The carrier is the upright link that takes a balance's pan load and moves straight down with it. Positions are from the pan stem's axis and the lower guide face.

- Guides: two flexible strips, 8 mm wide, are clamped to faces 47 ±0.02 mm apart. Their M3 screws are 12 mm behind the axis and they bend at 18 mm.
- Pull: a thin upright strip is clamped 20 mm in front, with its M3 screw 4 mm up.
- Stem: 5 mm, in a 7 x 5 mm bush at the bottom. A 7 mm spring stands at 12 mm. A guide with an M10 shank, 14 mm long, and a 13 mm flange closes the top.
- Guard: a fixed plate 2 mm thick, from 41.5 to 43.5 mm up. Its slot is 14.4 mm wide and ends 8.2 mm in front of the axis. Keep 0.2 mm clear all round.
- Between 34 and 40 mm up, a lever's window leaves 17.8 mm of width, from 11 mm in front to 17 mm behind.
- Load 5 N, at most 10.3 N. Its weight burdens the cell.
- 3,000 a year.

Two faces exactly 47 mm apart, a bore between them and little weight: that describes a machined block. I cut the blank from aluminium plate and mill it. With about 13 cm³ it weighs 35 g; in steel it would be 100 g of dead load.

Seen from the side, the column is 18 mm deep. Lugs 8 mm high reach back at top and bottom for the guide strips. They end 2 mm before the bending line, so the strips stay free there. A foot reaches 10 mm forward of the column, to the pulling strip.

The stem's bore steps from 7 mm for the bush to 5.6 mm, then to 8.5 mm, and that step is the spring's seat. The top 16 mm are threaded M10.

The body is 15 mm wide, which passes the lever's window. At the head it is milled to 14 mm over two flats, and a notch 2.4 mm high and 2 mm deep crosses the front. Both leave the guard 0.2 mm of air.

The model, in build123d:

```python
"""Carrier. The pan stem's axis stands at y = 22 and the lower guide face lies at z = 18; the front is toward -Y."""

from math import radians, tan
from build123d import *

DRAFT = 1
PAN_Y = 22
LOW_Z = 18
HIGH_Z = 65
FLEX_PITCH = 12
FRONT_HINGE_Y = 40
NOSE_Y = 2
LINK_Z = 28
CARRIER_W, CARRIER_Y, LUG = 15, (12, 38), 8
FLATS_W, FLATS_H = 14, 10  # two flats on the carrier's head, between the guard's jaws
GUARD = (76, 20, 2)
GUARD_Z = 59.5
GUARD_GAP = 0.2
NOTCH_DEPTH = 2
BORE_D = 8.5
SPRING_Z = 30
GUIDE_THREAD = 16
STEM_ROOM = 5.6
BUSH_D, BUSH_L = 7, 5  # the lower of two PTFE bushes; the upper one is in the stem guide. They span 65 over all: pressed at the pan's rim, the stem still gives at about 10 N


def block(x0, x1, y0, y1, z0, z1, angle=DRAFT):
    """A box that narrows from z0 to z1; a negative angle widens it."""
    d = 2 * abs(z1 - z0) * tan(radians(angle))
    ends = [Wire.make_rect(abs(x1 - x0) - less, abs(y1 - y0) - less).moved(Pos((x0 + x1) / 2, (y0 + y1) / 2, z)) for z, less in ((z0, 0), (z1, d))]
    return Solid.make_loft(ends, ruled=True)


def peg(at, d, z0, z1, angle=DRAFT):
    """A round boss or core pin that narrows from z0 to z1; a negative angle widens it."""
    h, plane = abs(z1 - z0), Plane((*at, z0), z_dir=(0, 0, z1 - z0))
    return Solid.make_cone(d / 2, d / 2 - h * tan(radians(angle)), h, plane) if angle else Solid.make_cylinder(d / 2, h, plane)


def turned(*points):
    """A piece of revolution about Z from the (radius, z) corners of its section."""
    with BuildPart() as piece:
        with BuildSketch(Plane.XZ):
            Polygon(*points, align=None)
        revolve(axis=Axis.Z)
    return piece.part


HALF_PITCH = FLEX_PITCH / 2
RUN_OUT = 2.5  # of a blind hole, beyond its thread


def tapped(at, way, d, depth, blind=True):
    """A tapped hole from its mouth: the thread at its major diameter, then the core hole and the drill's point."""
    core = {1.6: 1.25, 2: 1.6, 3: 2.5, 4: 3.3}[d] / 2
    ends = [(d / 2, depth - RUN_OUT), (core, depth - RUN_OUT), (core, depth), (0, depth + 0.6 * core)] if blind else [(d / 2, depth), (0, depth)]
    return Plane(at, z_dir=way).location * turned((0, 0), (d / 2, 0), *ends)


def carrier_profile(stock=0):
    """The blank's outline in (y, z), with stock on the three clamp faces."""
    (y0, y1), low, high = CARRIER_Y, LOW_Z - stock, HIGH_Z + stock
    return [(NOSE_Y - stock, low), (y1, low), (y1, LOW_Z + LUG), (y1 - LUG, LOW_Z + LUG, 2), (y1 - LUG, HIGH_Z - LUG, 2), (y1, HIGH_Z - LUG), (y1, high), (y0, high), (y0, LOW_Z + LUG, 2), (NOSE_Y - stock, LOW_Z + LUG)]


def rounded(corners):
    """A face from corners (x, y), or (x, y, radius) where they are round."""
    with BuildSketch() as plan:
        Polygon(*[c[:2] for c in corners], align=None)
        for x, y, radius in (c for c in corners if len(c) > 2):
            fillet(plan.vertices().sort_by_distance((x, y, 0))[0], radius)
    return plan.face()


NOTCH_Z = GUARD_Z - GUARD_GAP, GUARD_Z + GUARD[2] + GUARD_GAP

clamp_y = FRONT_HINGE_Y - HALF_PITCH
with BuildPart() as carrier:
    extrude(Plane.YZ * rounded(carrier_profile()), CARRIER_W / 2, both=True)
    bores = ((BUSH_D, LOW_Z, LOW_Z + BUSH_L), (STEM_ROOM, LOW_Z, SPRING_Z), (BORE_D, SPRING_Z, HIGH_Z), (10, HIGH_Z - GUIDE_THREAD, HIGH_Z))  # M10 for the stem guide
    add([peg((0, PAN_Y), *bore, 0) for bore in bores], mode=Mode.SUBTRACT)
    add(block(-CARRIER_W, CARRIER_W, NOSE_Y, CARRIER_Y[0] + NOTCH_DEPTH, *NOTCH_Z, 0), mode=Mode.SUBTRACT)
    add([block(s * FLATS_W / 2, s * CARRIER_W, *CARRIER_Y, HIGH_Z - FLATS_H, HIGH_Z, 0) for s in (-1, 1)], mode=Mode.SUBTRACT)
    add([tapped((0, clamp_y, z), (0, 0, way), 3, LUG, False) for z, way in ((LOW_Z, 1), (HIGH_Z, -1))], mode=Mode.SUBTRACT)
    add(tapped((0, NOSE_Y, LINK_Z - HALF_PITCH), (0, 1, 0), 3, 10), mode=Mode.SUBTRACT)

result = carrier.part
```
